Air jets blow each finished shot out of a die casting machine's window. A tray must catch it and pass it to a chute. Take the middle of the floor at the chute's upper end as datum, and measure up the slope, toward the machine, and square to the floor.

The chute is 140 mm wide outside and slopes 25°. Shots come over the window's sill 157 mm up the slope; there the sill is 205 mm toward the machine and 47 mm high. They measure about 76 x 55 mm, weigh up to 93 g, and leave at an estimated 2.2 m/s.

A loader carries clips across the tray to the die, and their lowest point passes 79 mm above the floor. A spray jet fills the corner beside the chute, up to 45 mm along the slope and from 155 mm toward the machine. It is a hot, misty spot. One per cell, 20 a year.

The tray continues the chute's floor, 140 mm wide, for 185 mm up the slope. That is 28 mm past the place where shots come out.

Toward the machine, a lip rises at 18° and ends 17 mm short of the sill and 7 mm lower. A shot is far longer than this gap, so it slides across and down to the floor. On the other side a 70 mm wall stops shots that fly over. It ends 9 mm under the level of the loader's clips, so they clear it wherever the loader comes down. Whether it stops every shot at full blast is to be tested.

The lip's corner beside the chute is cut away for the spray jet. The cut begins 144 mm toward the machine and runs at least 70 mm up the slope, which leaves more than 10 mm round the jet.

Wall, floor and lip are one piece of 2 mm DC01 with two bends. It is laser-cut, welded to the chute and painted with it.

The model, in OpenSCAD:

```openscad
// Catch tray.

$fn = 96;

eps = 0.01;

CHUTE_WIDTH = 140;
CATCH_LENGTH = 185;
CATCH_WALL = 70;
CATCH_LIP = [188, 38];
SHEET = 2;
BEND_RADIUS = 2;  // inside the bend

lip_angle = atan2(CATCH_LIP[1], CATCH_LIP[0] - CHUTE_WIDTH / 2);

function heading(a, b) = atan2(b[1] - a[1], b[0] - a[0]);
function left(angle) = [-sin(angle), cos(angle)];

// An arc about the centre of a left-hand bend at p, between two headings.
function bend(p, from, to, inset, r) =
    let (
        a = left(from),
        b = left(to),
        centre = p + (a + b) / (1 + a * b) * r,
        steps = ceil($fn * (to - from) / 360)
    )
    [for (i = [0:steps])
        centre - (r - inset) * left(from + (to - from) * i / steps)];

// The path with its bends rounded, moved to its left by inset.
function face(path, inset, r) =
    let (
        n = len(path),
        runs = [for (i = [0:n - 2]) heading(path[i], path[i + 1])]
    )
    concat(
        [path[0] + inset * left(runs[0])],
        [for (k = [1:n - 2]) each bend(path[k], runs[k - 1], runs[k], inset, r)],
        [path[n - 1] + inset * left(runs[n - 2])]
    );

// Sheet whose one face follows a path of left-hand bends, the metal on its left.
module folded(path, t) {
    outer = face(path, 0, BEND_RADIUS + t);
    inner = face(path, t, BEND_RADIUS + t);
    polygon(concat(outer, [for (i = [len(inner) - 1:-1:0]) inner[i]]));
}

// the chute's mouth: it passes under the loader, and its lip ends just short of the window's sill
// the origin is the datum, on the floor's underside; x runs down the slope, y toward the machine
module catch_tray() {
    difference() {
        translate([-CATCH_LENGTH, 0, 0])
            rotate([90, 0, 90])
                linear_extrude(CATCH_LENGTH)
                    folded([
                        [-CHUTE_WIDTH / 2, CATCH_WALL],
                        [-CHUTE_WIDTH / 2, 0],
                        [CHUTE_WIDTH / 2, 0],
                        CATCH_LIP
                    ], SHEET);

        // clears a spray jet
        translate([0, CHUTE_WIDTH / 2, 0])
            rotate([lip_angle, 0, 0])
                linear_extrude(20, center = true)
                    polygon([[eps, 78], [eps, 130], [-100, 130], [-70, 78]]);
    }
}

catch_tray();
```
